- The body-side half of a hoist lever's head: it pivots on the body and closes in the change pawl.
- Datum: the lever's pivot axis; the arm runs along -y. Heights are from the shell's body-side face.
- Pivot ring: 70.6 mm journal, for sheet 2.5 mm thick, under a 76 mm flange.
- Selector shaft: 11.9 mm end at (0, -50), pressed sideways with up to 2.5 kN.
- M6 fixings to the outer half at (±21, 39.5) and (±17, -108). The first pair has its nuts or threads on this side, where no tool reaches once the hoist is built.
- The outer half's edge stands 11.7 mm up as far as y = -110, then slopes to about 6 mm at y = -164. Its outline is 88 mm wide at the head and 57 mm at y = -164.
- It should keep most rain and dust off the pawl.
- 6,000 a year.

A shallow tray suits this: a flat floor for the bearings and a wall that meets the outer half. It is blanked and drawn from 2.5 mm S355MC, the cold-forming grade, which forms well and bears the selector shaft's 2,500/(11.9 × 2.5) = 84 MPa.

The floor has a 71 mm hole for the pivot ring. The head is about 88 mm wide, so the ring's 76 mm flange still fits inside the wall and its bend. The bend is 4.5 mm outside and 2 mm inside.

The wall rises 11.5 mm, which leaves a 0.2 mm seam under the outer half, and follows its slope toward the arm. The tray stops at y = -164; beyond the fixings it has nothing to carry.

Holes of 12.1 mm for the selector shaft and 6.6 mm for the two fixings at y = -108 are pierced. At (±21, 39.5) the floor stays whole: threaded posts are welded there, so those bolts go in from outside.

CAD program (build123d, mm):

```python
"""Inner shell. z counts from the plane of the hoist's chain, toward the outer half; the body-side face lies at z = 56.3."""

from math import radians, tan
from build123d import *

PLAY = 0.3
PLATE_T, COVER_T, INNER_Z = 6, 2.5, 24
OUTER_Z = INNER_Z + PLATE_T
BRAKE_DEPTH = 23.5
LEVER_T, LEVER_Z, LEVER_EDGE, BEAD, LEVER_END = 2.5, 80, 4.5, 1.2, -354
KNEE, LEAN, ARM_DEPTH, SEAM_Z = -147, 5, 22, 68
LEVER_HEAD = [(0, 56, 100), (36, 51, 15), (46, -6, 70), (35.5, -38, 40)]
LEVER_ARM = [(34, -115, 200), (27, -175, 200), (18, -264, 100)]
SHELL_END, SHELL_Z = -164, OUTER_Z + BRAKE_DEPTH + COVER_T + PLAY
RING_D = 71
LEVER_STUDS = [(-17, -108), (17, -108)]
SELECTOR_Y = -50
SEAT_D = 12


def mirrored(half):
    """Corners of the right half, followed by those of the left."""
    return half + [(-x, *rest) for x, *rest in half[::-1] if x]


def outline(corners):
    """A face from corners (x, y) or (x, y, radius)."""
    with BuildSketch() as face:
        with BuildLine():
            Polyline([c[:2] for c in corners], close=True)
        make_face()
        for x, y, r in (c for c in corners if len(c) == 3):
            fillet(face.vertices().sort_by_distance((x, y, 0))[0], r)
    return face.sketch


def drilled(blank, holes):
    with BuildPart() as piece:
        add(blank)
        for at, d in holes:
            with Locations(at):
                Hole(d / 2)
    return piece.part


def arm_z(y):
    """Height of the lever's edge beads."""
    return LEVER_Z + BEAD + max(KNEE - y, 0) * tan(radians(LEAN))


def half_width(y):
    sides = LEVER_HEAD[-1:] + LEVER_ARM
    return next((a[0] + (b[0] - a[0]) * (y - a[1]) / (b[1] - a[1]) for a, b in zip(sides, sides[1:]) if y >= b[1]), sides[-1][0])


def across(corners):
    """A side view (y, z), drawn right across the lever."""
    with BuildPart() as body:
        with BuildSketch(Plane.YZ):
            add(outline(corners))
        extrude(amount=70, both=True)
    return body.part


SEAM = [(70, SEAM_Z), (-110, SEAM_Z), (SHELL_END - 8, arm_z(SHELL_END - 8) - ARM_DEPTH), (LEVER_END, arm_z(LEVER_END) - ARM_DEPTH)]
SHELL = mirrored(LEVER_HEAD + LEVER_ARM[:1] + [(half_width(SHELL_END), SHELL_END, 12)])
SHELL_HOLES = [((0, 0), RING_D), ((0, SELECTOR_Y), SEAT_D + 0.1)] + [(at, 6.6) for at in LEVER_STUDS]


def shell_form(skin):
    with BuildPart() as form:
        with BuildSketch(Plane.XY.offset(SHELL_Z + skin)):
            add(outline(SHELL))
            if skin:
                offset(amount=-skin)
        extrude(amount=20 - skin)
        fillet(form.edges().group_by(Axis.Z)[0], LEVER_EDGE - skin)
    return form.part


with BuildPart() as shell:
    add(shell_form(0))
    add(shell_form(LEVER_T), mode=Mode.SUBTRACT)
    add(across([(y, z - 0.2) for y, z in SEAM] + [(LEVER_END, 130), (70, 130)]), mode=Mode.SUBTRACT)

result = drilled(shell.part, SHELL_HOLES)
```
